A robot vacuum's bumper slides 4 mm straight back. This part closes it from below and holds it on the body. Origin: floor under the centre, x forward; sizes at rest.

- Bumper foot: z 23, radius 147.5 to 150, ending at x −8. Screw bosses at radius 146.3, at ±14, ±48 and ±88.7°.
- Body ledges: underside z 20.5, out to radius 147 about (−4, 0), at 17.5 to 42° and 51 to 61° on each side.
- Body slots that can stop the bumper's ends spreading: x −4.6 to 6.6, y ±135.35 to ±137.95, above z 20.5.
- Clear throughout the travel: sensor pads 29 mm wide, out to radius 141.3 at 0° and 144.8 at ±76°; brush hubs, 25 mm across, at (86, ±91), up to z 18.2; the front half of the body itself, out to radius 135.2 below z 20.5 and to 142.5 about (−4, 0) above it.
- Someone may lift the 2 kg robot by the bumper: 20 N.
- 50,000 a year.

The part is a flat half ring in ABS, injection moulded. Its flange, 2.7 mm thick, reaches in to radius 140.5, under the ledges with 0.3 mm of play. If one short ledge, 25 mm long, took the whole 20 N at 6 mm from the outer lip, the flange would see 20 × 6 × 6 / (25 × 2.7²) = 4 MPa.

A lug at each end stands up into its slot with about 0.45 mm of play sideways, which stops the ends spreading.

The inner edge is cut back to radius 146 at the front sensor and 146.8 at the side ones. The hollows for the brush hubs, 31.5 mm across, are centred 2 mm ahead of the hubs. They only notch the flange's inner edge, and leave a gap of 3.9 mm at rest and 1.3 mm at the end of the travel.

Six screw heads sit in recesses, with 2 mm of plastic above them.

CAD program (CadQuery, mm):

```python
"""Bumper retainer."""

import math
import cadquery as cq

SIDES = (1, -1)  # left, right
DRAFT = 0.6
CLEAR_SMALL = 2.6
BODY_R = 150
Z_FLOOR = 10
Z_SEAM = 24
Z_SHELF = 20.5
BUMPER_END_X = -8
Z_BUMPER = 23
Z_RETAINER = 17.5
RETAINER_R = 140.5
BUMPER_SCREW_R, BUMPER_SCREW_ANGLES = 146.3, (-88.7, -48, -14, 14, 48, 88.7)
KEEPER, Z_KEEPER = (0, 6, 135.8, 137.5), 25  # a lug at each end of the retainer, which keeps the bumper from spreading
BRUSH_AT = (86, 91)
BRUSH_HUB_D = 25


def polar(r, angle, centre=(0, 0)):
    return centre[0] + r * math.cos(math.radians(angle)), centre[1] + r * math.sin(math.radians(angle))


def level(z):
    return cq.Workplane("XY", origin=(0, 0, z))


def cones(points, d, z0, z1, draft):
    """Round posts of diameter d at z0; a positive draft narrows them toward z1."""
    high = z1 - z0
    post = cq.Solid.makeCone(d / 2, d / 2 - high * math.tan(math.radians(draft)), high)
    return level(z0).pushPoints(points).eachpoint(post, useLocalCoordinates=True)


BUMPER_SCREWS = [polar(BUMPER_SCREW_R, a) for a in BUMPER_SCREW_ANGLES]
Z_RETAINER_FLANGE = Z_SHELF - 0.3

profile = [
    (RETAINER_R, Z_RETAINER),
    (BODY_R - 0.5, Z_RETAINER),
    (BODY_R, Z_BUMPER - 1),
    (BODY_R, Z_BUMPER),
    (BODY_R - 1.9, Z_BUMPER),
    (BODY_R - 2.1, Z_RETAINER_FLANGE),
    (RETAINER_R, Z_RETAINER_FLANGE),
]
section = (
    cq.Sketch()
    .polygon(profile + profile[:1])
    .vertices(cq.selectors.NearestToPointSelector((BODY_R - 0.5, Z_RETAINER, 0)))
    .fillet(2)
)
retainer = (
    cq.Workplane("XZ")
    .placeSketch(section)
    .revolve(200, (0, 0, 0), (0, 1, 0))
    .rotate((0, 0, 0), (0, 0, 1), -100)
)
retainer = retainer.cut(
    level(Z_FLOOR)
    .moveTo((BUMPER_END_X - BODY_R) / 2, 0)
    .rect(BODY_R + BUMPER_END_X, 4 * BODY_R)
    .extrude(Z_SEAM - Z_FLOOR)
)

reliefs = [(0, 19, 146), (76, 20, 146.8), (-76, 20, 146.8)]  # round the floor sensors
for a, w, r in reliefs:
    retainer = retainer.cut(
        level(Z_FLOOR)
        .polyline([(130, -w - 12), (r, -w), (r, w), (130, w + 12)])
        .close()
        .extrude(Z_SEAM - Z_FLOOR)
        .edges("|Z and >X")
        .fillet(3)
        .rotate((0, 0, 0), (0, 0, 1), a)
    )
retainer = retainer.cut(
    level(Z_FLOOR)
    .pushPoints([(BRUSH_AT[0] + 2, s * BRUSH_AT[1]) for s in SIDES])
    .circle((BRUSH_HUB_D + 6.5) / 2)
    .extrude(Z_SEAM - Z_FLOOR)
)

x0, x1, y0, y1 = KEEPER
ear = (
    level(Z_RETAINER)
    .polyline([(x0 - 4, RETAINER_R + 1), (x0 - 1, y0 - 0.2), (x1 + 1, y0 - 0.2), (x1 + 2.5, RETAINER_R + 1)])
    .close()
    .extrude(Z_RETAINER_FLANGE - Z_RETAINER)
)
keeper = (
    level(Z_RETAINER_FLANGE)
    .moveTo((x0 + x1) / 2, (y0 + y1) / 2)
    .rect(x1 - x0, y1 - y0)
    .extrude(Z_KEEPER - Z_RETAINER_FLANGE, taper=DRAFT)
)
lug = ear.union(keeper)
retainer = retainer.union(lug).union(lug.mirror("XZ"))

retainer = (
    retainer.union(cones(BUMPER_SCREWS, 6.6, Z_RETAINER + 1, Z_BUMPER, 1))
    .cut(cones(BUMPER_SCREWS, 4.7, Z_RETAINER - 1, Z_BUMPER - 2, 1))
    .cut(level(Z_RETAINER).pushPoints(BUMPER_SCREWS).circle(CLEAR_SMALL / 2).extrude(Z_BUMPER - Z_RETAINER))
)

result = retainer
```
